The base under a robot's turning camera column: fixed, outdoors, 200 a year. Measure from the pan axis and the top of the plate it stands on; x is to the right.

It reaches the plate through a cover whose top is at z 3. The cover's opening is a 108 circle plus a 168 × 70 rectangle, and must be hidden. A 2 mm foam gasket round it keeps rain out when it is squeezed to 1.4. In that opening stand two cleats, 12 × 62 × 23 high, outer faces at x ±82.9, with M6 threads facing outward at y ±23, z 15. They place the base sideways. A 5 mm dowel at x 42, 6 high, places it fore and aft.

A fixed spindle seats at z 12 with a 76 flange, a 45.98 spigot down to z 5 and four M5 screws at ±22 square. An 80 hub turns round it from z 22 up, in an 80 × 100 × 10 seal at z 51 to 61. The hub's flange sweeps at z 63.

Above it are 14 kg, and 21 N m in braking. Stay within 210 × 170.

Spindle seat, seal seat and locating faces must agree, so the base is milled from one block of 6061-T6.

It is 180 × 152 in plan, which hides the cover's opening, and its top at z 62 passes 1 mm under the turning flange. A 106 boss alone stands on the plate; the rim floats at z 4.4, 1.4 over the cover, and squeezes the gasket by 30%.

From above, a 94 well leaves 7 mm round the hub, with the 100 seal seat at its mouth. Its floor at z 12 carries the spindle: a 46 bore centres it, and four M5 threads hold it.

From below, two pockets 52 deep take out metal and receive the cleats. They are 166 across, 0.1 clear of each cleat, so the cleats set position and heading. The dowel enters a 10 × 5.1 slot that is long across the robot, so it fixes only fore and aft. Four 6.6 holes in the 7 mm flanks let the whole head come off from outside.

The part in FreeCAD (millimetres):

```python
"""Pan base. Here z is measured from the ground: the top of the plate it stands on, z 0 in the brief, is at 567."""

import math

import FreeCAD as App
import Part
from FreeCAD import Vector

SIDES = (-1, 1)
CLEAR = {2.5: 2.9, 3: 3.4, 4: 4.5, 5: 5.5, 6: 6.6, 8: 9}  # clearance holes, ISO 273 medium
DOWEL_SEAT = 6  # ISO 2338, pressed in by half its length


def corners(x, y, cx=0, cy=0):
    return [(cx + i * x, cy + j * y) for i in SIDES for j in SIDES]


def rod(d, z0, z1, at=(0, 0)):
    return Part.makeCylinder(d / 2, z1 - z0, Vector(*at, z0))


def slot(centre, width, height, z, depth):
    """An upright slot, its long way along x."""
    x, y = centre
    r = height / 2
    h = width / 2 - r
    a, b = Vector(x - h, y - r, z), Vector(x + h, y - r, z)
    c, d = Vector(x + h, y + r, z), Vector(x - h, y + r, z)
    outline = Part.Wire([
        Part.LineSegment(a, b).toShape(),
        Part.Arc(b, Vector(x + h + r, y, z), c).toShape(),
        Part.LineSegment(c, d).toShape(),
        Part.Arc(d, Vector(x - h - r, y, z), a).toShape(),
    ])
    return Part.Face(outline).extrude(Vector(0, 0, depth))


PED_Z = 570
PED_T = 3
CLEAT_X = 83
MAST_Z = PED_Z - PED_T  # top of the mast plate
HEAD_DOWEL = (42, 0)
HEAD_SLOT = (10, 5.1)
HEAD_SCREWS = [(s * 23, 15) for s in SIDES]
BASE_W, BASE_L, BASE_BULGE, BASE_CORNER = 180, 152, 210, 22
BASE_Z, BASE_TOP, BASE_BOSS = PED_Z + 1.4, 629, 106
BASE_BAND, BASE_STEP = 20, 1  # its upper third is set back
BASE_POCKET = 52
BASE_RIB = 14
BASE_WALL = 4.5
WELL_D, WELL_Z, PAN_SEAL_Z = 94, 579, 618
SPINDLE_SCREWS = corners(22, 22)


def base_plan(z, flank=0, end=0):
    """Seen from above, set in by so much at its flanks and at its bulged ends."""
    half = BASE_W / 2 - flank
    bulge = BASE_BULGE - end
    r = BASE_CORNER - flank
    off = BASE_BULGE - BASE_L / 2  # the bulges' centres lie this far beyond the middle
    # centre of the corner round, tangent to the flank and to the bulge
    cx = half - r
    cy = math.sqrt((bulge - r) ** 2 - cx ** 2) - off
    turn = math.atan2(cy + off, cx)

    def on_round(angle, i, j):
        return Vector(i * (cx + r * math.cos(angle)), j * (cy + r * math.sin(angle)), z)

    edges = []
    for s in SIDES:  # half the way round each: flank, corner, bulged end, corner
        edges += [
            Part.LineSegment(on_round(0, s, -s), on_round(0, s, s)).toShape(),
            Part.Arc(on_round(0, s, s), on_round(turn / 2, s, s), on_round(turn, s, s)).toShape(),
            Part.Arc(on_round(turn, s, s), Vector(0, s * (bulge - off), z), on_round(turn, -s, s)).toShape(),
            Part.Arc(on_round(turn, -s, s), on_round(turn / 2, -s, s), on_round(0, -s, s)).toShape(),
        ]
    return Part.Face(Part.Wire(edges))


base = base_plan(BASE_Z).extrude(Vector(0, 0, BASE_TOP - BASE_BAND - BASE_Z))
band = base_plan(BASE_TOP - BASE_BAND, BASE_STEP, BASE_STEP).extrude(Vector(0, 0, BASE_BAND))
band = band.makeChamfer(2, [e for e in band.Edges if e.CenterOfMass.z > BASE_TOP - 0.01])
base = base.fuse(band).fuse(rod(BASE_BOSS, MAST_Z, BASE_Z)).removeSplitter()

# the well, its seal bore with a lead-in chamfer
cuts = [
    rod(100, PAN_SEAL_Z, BASE_TOP),
    Part.makeCone(50, 51, 1, Vector(0, 0, BASE_TOP - 1)),
    rod(WELL_D, WELL_Z, BASE_TOP),
    rod(46, MAST_Z, BASE_TOP),
]
cuts += [rod(5, MAST_Z, WELL_Z, at) for at in SPINDLE_SCREWS]
cuts.append(slot(HEAD_DOWEL, *HEAD_SLOT, MAST_Z, DOWEL_SEAT + 1))

# pockets from below, either side of the rib
pockets = base_plan(BASE_Z, BASE_W / 2 - CLEAT_X, BASE_WALL).extrude(Vector(0, 0, BASE_POCKET))
pockets = pockets.cut(rod(BASE_BOSS + 2, BASE_Z - 1, BASE_Z + BASE_POCKET + 1))
pockets = pockets.cut(Part.makeBox(BASE_RIB, BASE_L, BASE_POCKET + 2, Vector(-BASE_RIB / 2, -BASE_L / 2, BASE_Z - 1)))
for pocket in pockets.Solids:
    upright = [e for e in pocket.Edges if e.BoundBox.ZLength > 1 and abs(e.CenterOfMass.x) < BASE_RIB / 2 + 1]
    cuts.append(pocket.makeFillet(8.5, upright))

# screw holes in the flanks, running out into the pockets
for s in SIDES:
    for y, z in HEAD_SCREWS:
        cuts.append(Part.makeCylinder(CLEAR[6] / 2, BASE_W / 2 - CLEAT_X + 1, Vector(s * BASE_W / 2, y, MAST_Z + z), Vector(-s, 0, 0)))

for tool in cuts:
    base = base.cut(tool)

result = base.removeSplitter()
Part.show(result)
```
